The ball screw of a knife lift hangs in two angular-contact bearings. This piece keeps them in their housing.

From the screw's axis:
- The bearings are 22 mm outside. Their outer ring is free to be touched from 16.5 mm diameter outward, and it stands 0.3 mm proud of the housing.
- A lock nut, 16 mm across, turns with the screw directly above the bearings.
- The housing's top has four M3 threads, 7 mm deep, on a 32 mm circle at 45° to its sides. Its front face is 20 mm from the axis.
- The lift can push the screw upward with 1,300 N at most.
- Paper dust, room temperature.
- 60 a year.

The piece must press on a narrow ring and on nothing else. An 18 mm hole clears the 16 mm lock nut by 1 mm all round and still covers 2 mm of the outer ring's width. Because the bearings stand 0.3 mm proud, a flat plate clamps the rings before it can touch the housing, so it needs no machined step.

That leaves a plain laser-cut square of 6061, 32 x 32 x 3.04 mm, which stays inside the housing's front face. At 1,300 N each screw takes 325 N, 5 mm outside the bearing's edge. Tightening loads the plate more than that, because it bridges the gap to the housing. So the screws get only 0.25 N m: about 420 N each, 1,670 N in all, which keeps the rings clamped. On each half of the plate two screws then pull 11.3 mm from the middle, and the ring pushes back at 7 mm on average: 3,600 N mm. The two 7 mm webs beside the hole (21.6 mm³ together) bend with some 170 MPa, below the 240 MPa at which 6061-T6 yields. The usual 1.2 N m for an M3 would bend the plate for good. The four 3.4 mm holes keep 3 mm of metal to the edge.

The part in FreeCAD (millimetres):

```python
"""Thrust cap."""

import math
import FreeCAD as App
import Part
from FreeCAD import Vector

BRACKET_T = 3.04
CLEAR = {3: 3.4, 4: 4.5, 5: 5.5, 6: 6.6, 8: 9}
THRUST_FLOOR_D = 18
THRUST_CAP_PCD = 32


def ring(pcd, count, start=0):
    return [(pcd / 2 * math.cos(a), pcd / 2 * math.sin(a)) for a in (math.radians(start + 360 * k / count) for k in range(count))]


def pierce(shape, points, d):
    return shape.cut([Part.makeCylinder(d / 2, BRACKET_T + 2, Vector(x, y, -1)) for x, y in points])


part = Part.makeBox(32, 32, BRACKET_T, Vector(-16, -16, 0))
part = part.makeFillet(4, [e for e in part.Edges if abs(e.Length - BRACKET_T) < 1e-6])
part = pierce(part, [(0, 0)], THRUST_FLOOR_D)
part = pierce(part, ring(THRUST_CAP_PCD, 4, 45), CLEAR[3])

result = part
Part.show(result)
```
